A lever corkscrew stands on the bottle through a two-section strut, and this is the section next to the handle; 300,000 are needed a year, for wet use. From the handle's pivot pin, x along the strut and y away from the bottle, its sides run 7.2 mm apart inside, past a 6.65 mm wide head and two washers, and a second pin at (31.5, 5) carries the lower section, whose 6.8 mm wide neck has its flat back at y = 8.5 and must be stopped there, over x = 27 to 30, when in line. From there the lower section swings 45° away from the bottle, to a second stop, against a spring whose loop leans on this part. For the first stroke it bears on a glass rim at x = 28.5 with 400 N; for the second, the hinge pin brings about 700 N and the stop takes 570 N. It must also lift crown caps of the 26 mm finish.

Two cheeks and something to join them do every job here, so one U-shaped pressing is enough: 1.2 mm 16MnCr5, blanked with its window, formed, pierced in line, case-hardened, then nickel-chrome plated against wet hands. It is 9.6 mm wide outside.

Two bridges join the cheeks at y = 8.5. The rear one is the stop for the lower section's neck: with its underside in line, and with its hollowed rear edge, at x = 30, after the 45° swing. The spring's loop leans on that edge too. The front one is the cap hook: its edge is hollowed to a 5 mm radius and bevelled, to pass between skirt and glass, and the window behind it takes the cap's edge.

Each cheek ends in a tooth at x = 28.5, 5.8 mm deep between corners, which stands on the rim. An ear beyond it carries the hinge pin. On the second stroke each ear takes about 350 N, or 350 / (2.2 × 1.2) = 130 MPa of bearing at the smaller hole. Each pin has a 2.9 mm hole on one side and 2.3 mm on the other, for a shouldered rivet.

The model, in FreeCAD:

```python
"""Upper fulcrum."""

import math

import FreeCAD as App
import Part
from FreeCAD import Vector

HINGE_AT = (31.5, 5)
SNUG_D = 2.9
TENON_HOLE_D = 2.3
PLAY = 0.2
FULCRUM_W, FULCRUM_T, BEND_R = 9.6, 1.2, 1.5
CHEEK_Z = FULCRUM_W / 2 - FULCRUM_T
BRIDGE_Y = 8.5  # underside of both bridges
UPPER_X, CHANNEL_DEPTH = (-10, 37), 13  # the channel before it is trimmed
FIRST_LEDGE = (28.5, -0.7)  # stands on the rim of a wine bottle with an 18.5 mm bore
UPPER_OUTLINE = [
    (-3, 11, 0), (-3, 7.1, 1), (-8.5, 2.5, 9), (-5.5, -6.6, 7), (1.8, -10, 8), (17.8, -1.4, 22),  # cheek
    (FIRST_LEDGE[0], -3.5, 1), (FIRST_LEDGE[0], 2.3, 0.8),
    (34.4, 2.4, 2.7), (34.4, 6.8, 2), (31.3, 8.2, 0.8), (31.3, 11, 0)]  # ear
HOOK_WINDOW = [(23.4, 11, 0), (23.4, 8.2, 1), (9.3, 0.1, 4), (5.6, 3.8, 3.5), (5.5, 8.3, 1.6),
               (7.6, 8.5, 0.3), (6, 11, 0)]  # the lip is bevelled outside, to pass between skirt and glass
HOLLOW_R = 5  # the rear edge of each bridge is hollowed
HOOK_LIP, BRIDGE_END = 6.9, 30  # for the skirt of a 26 mm crown cap, and as the stop of the hinge's swing
NECK_W = 2 * (CHEEK_Z - PLAY)


def outline(corners):
    """The closed wire through a list of corners (x, y, radius), the first of them sharp."""
    points = [Vector(x, y, 0) for x, y, _ in corners]
    edges = []
    last = points[0]
    for i in range(1, len(corners)):
        corner, radius = points[i], corners[i][2]
        if radius == 0:
            edges.append(Part.LineSegment(last, corner).toShape())
            last = corner
            continue
        back = (points[i - 1] - corner).normalize()
        ahead = (points[(i + 1) % len(points)] - corner).normalize()
        half_angle = back.getAngle(ahead) / 2
        setback = radius / math.tan(half_angle)
        start = corner + back * setback
        middle = corner + (back + ahead).normalize() * (radius / math.sin(half_angle) - radius)
        end = corner + ahead * setback
        edges.append(Part.LineSegment(last, start).toShape())
        edges.append(Part.Arc(start, middle, end).toShape())
        last = end
    edges.append(Part.LineSegment(last, points[0]).toShape())
    return Part.Wire(edges)


def upper_form(inset):
    """The untrimmed upper fulcrum as a full body: its outside at inset 0, its inside at one thickness."""
    out = FULCRUM_T - inset
    body = Part.makeBox(UPPER_X[1] - UPPER_X[0], CHANNEL_DEPTH + BRIDGE_Y + out, 2 * (CHEEK_Z + out),
                        Vector(UPPER_X[0], -CHANNEL_DEPTH, -(CHEEK_Z + out)))
    bends = [e for e in body.Edges if e.BoundBox.YMin > 0 and e.BoundBox.XLength > 1]
    return body.makeFillet(BEND_R + out, bends)


neck = Part.makeBox(UPPER_X[1] - UPPER_X[0], CHANNEL_DEPTH, NECK_W, Vector(UPPER_X[0], 0, -NECK_W / 2))
hollows = [
    Part.makeCylinder(HOLLOW_R, CHANNEL_DEPTH, Vector(x + HOLLOW_R, 0, 0), Vector(0, 1, 0)).common(neck)
    for x in (HOOK_LIP, BRIDGE_END)
]

profile = Part.Face(outline(UPPER_OUTLINE + HOOK_WINDOW))
profile.translate(Vector(0, 0, -FULCRUM_W))

upper = upper_form(0).cut(upper_form(FULCRUM_T))
upper = upper.common(profile.extrude(Vector(0, 0, 2 * FULCRUM_W)))
for hollow in hollows:
    upper = upper.cut(hollow)
for x, y in [(0, 0), HINGE_AT]:
    upper = upper.cut(Part.makeCylinder(SNUG_D / 2, FULCRUM_W, Vector(x, y, 0)))
    upper = upper.cut(Part.makeCylinder(TENON_HOLE_D / 2, FULCRUM_W, Vector(x, y, -FULCRUM_W)))

result = upper.removeSplitter()
Part.show(result)
```
